Please close the cable bay on the side of a robot's elbow. Six plug pairs lie in it, and they reach 50 mm out of the bay's joint face.

From the elbow's axis, x forward and z up, the joint face spans x 138 to 264 and z 114 to 272, with 42 mm corners. M4 threads at x/z: 144/200, 154/255, 248/255, 258/190, 248/131.

One cable bundle, about 10 mm thick, lies loose in a 44 mm cloth boot. The boot's axis enters at 128/112, 30 mm out from the joint face, heading 40 degrees upward from forward, and the boot ends 10 mm along that path. From 11 to 21 mm along it, the bundle passes through a sponge gland, 22 mm out from the joint face. Its outer side is a half circle of 31 mm radius and its back lies flat on the housing. The cover must hold it endways and squeeze it by 3 mm.

The elbow swings fast and gets splashed; aim for IP54. The joint face is bedded in liquid gasket. Fitters open it to reach the plugs. We make 1,500 a year.

A deep dome with a slanting cable entry is awkward in sheet, so it is a sand casting in A356. The walls are 4 to 5 mm, which keeps it light on a moving joint. Only the joint face and the screws' holes and seats are machined, then it is painted.

All walls along the pattern's draw lean. Straight ones would tear the sand as the pattern leaves it: inside the dome alone they would stand 40 mm high. They lean by 1 degree, and the dome's inner walls by 2, so that dome, snout and gland seat narrow away from the joint face and keep their size there. Over the dome's 60 mm that takes 1 mm off each side outside and 2 mm inside, so its wall grows from 4 to 5 mm. The gland's seat narrows from 10 mm at the joint face to 8 mm at its far end, and the squeeze at its sides grows from 3 to 3.5 mm; the sponge gives way to both.

The dome is 60 mm deep inside, 10 mm more than the plugs need. A 6 mm flange follows the bay's outline. Its five screw faces are cut back to 5 mm, so that the heads seat flat.

The entry is a half-round snout, open towards the housing, so the cover lifts off sideways and leaves the bundle in place. Inside, its radius is 28 mm against the gland's 31, which gives the 3 mm squeeze. Two ribs, each 4 mm high, stand before and behind the gland's 10 mm seat and hold it endways. They are 4 mm wide at the joint face and 6 mm at their far end. A thicker collar, 6 mm long at the joint face and 4 mm at its far end, stiffens the snout's mouth.

The part in CadQuery (millimetres):

```python
"""Elbow side cover. The origin is on the elbow's axis; the joint face lies at y = -135, and the dome stands out from it toward -y."""

import math
import cadquery as cq

STOCK = 2
DRAFT = 1  # degrees along the pattern's draw, and twice that inside the dome

BAY_Y = -135
BAY_CENTRE, BAY_SIZE, BAY_R = (201, 193), (126, 158), 42  # in x and z
BAY_SCREWS = [(144, 200), (154, 255), (248, 255), (258, 190), (248, 131)]
SCREW_CLEAR = 4.5
SNOUT, SNOUT_ANGLE = (128, -165, 112), 40
SNOUT_R = 28
GLAND_AT = 11
GLAND_T = 10
GLAND_LIP = 4


def bay_block(inset, start, end, edge, draft):
    """The bay's outline, moved inward, from start to end along y, with a radius on the edges at its end."""
    outline = (
        cq.Sketch()
        .rect(BAY_SIZE[0] - 2 * inset, BAY_SIZE[1] - 2 * inset)
        .vertices()
        .fillet(BAY_R - inset)
    )
    return (
        cq.Workplane("XZ", origin=(BAY_CENTRE[0], start, BAY_CENTRE[1]))
        .placeSketch(outline)
        .extrude(start - end, taper=draft)
        .faces("<Y")
        .edges()
        .fillet(edge)
    )


def lean(height):
    return height * math.tan(math.radians(DRAFT))


SNOUT_JOINT = BAY_Y - SNOUT[1]  # from the snout's axis to the joint face
SNOUT_PLANE = cq.Plane(
    origin=SNOUT,
    xDir=(0, 1, 0),
    normal=(math.cos(math.radians(SNOUT_ANGLE)), 0, math.sin(math.radians(SNOUT_ANGLE))),
)


def snout_section(r, back):
    """Its sides lean, and stand r from the axis at the joint face."""
    wide, narrow = r + lean(back - SNOUT_JOINT), r - lean(SNOUT_JOINT + r)
    return (
        cq.Sketch()
        .polygon([(back, wide), (-r, narrow), (-r, -narrow), (back, -wide), (back, wide)])
        .vertices("<X")
        .fillet(r - 1)
    )


def snout_stretch(r, back, start, end):
    """A stretch of the snout, from start to end at the joint face. Its ends lean as its sides do."""
    ends = [
        (u, z + hand * lean(SNOUT_JOINT - u))
        for u, z, hand in ((-50, start, 1), (50, start, 1), (50, end, -1), (-50, end, -1))
    ]
    stretch = (
        cq.Workplane("XY", origin=(0, 0, start - 1))
        .placeSketch(snout_section(r, back))
        .extrude(end - start + 2)
        .intersect(cq.Workplane("XZ").polyline(ends).close().extrude(50, both=True))
    )
    return cq.Workplane(obj=stretch.val().moved(SNOUT_PLANE.location))


def bay_cover_casting():
    """All of it narrows away from the joint face, so that the pattern draws."""
    face = BAY_Y + STOCK
    cover = bay_block(0, face, BAY_Y - 6, 2, DRAFT)
    cover = cover.union(bay_block(11, face, -199, 24, DRAFT))
    for wall, length in ((4, 84), (5.5, 6)):  # snout and collar
        cover = cover.union(snout_stretch(SNOUT_R + wall, face - SNOUT[1], 0, length))
    cover = cover.cut(bay_block(15, face, -195, 20, 2 * DRAFT))
    for r, start, end in (
        (SNOUT_R - GLAND_LIP, -3, 86),
        (SNOUT_R, -3, GLAND_AT - GLAND_LIP),
        (SNOUT_R, GLAND_AT, GLAND_AT + GLAND_T),
        (SNOUT_R, GLAND_AT + GLAND_T + GLAND_LIP, 86),
    ):
        cover = cover.cut(snout_stretch(r, 40, start, end))
    return cover


# joint face
joint_face = cq.Workplane("XZ", origin=(184, BAY_Y, 178)).rect(176, 200).extrude(-(STOCK + 1))

# screw faces
screw_faces = cq.Workplane("XZ", origin=(0, BAY_Y - 5, 0)).pushPoints(BAY_SCREWS).circle(8 / 2).extrude(6)

# screw holes
screw_holes = cq.Workplane("XZ", origin=(0, BAY_Y, 0)).pushPoints(BAY_SCREWS).circle(SCREW_CLEAR / 2).extrude(7)

result = bay_cover_casting().cut(joint_face).cut(screw_faces).cut(screw_holes)
```
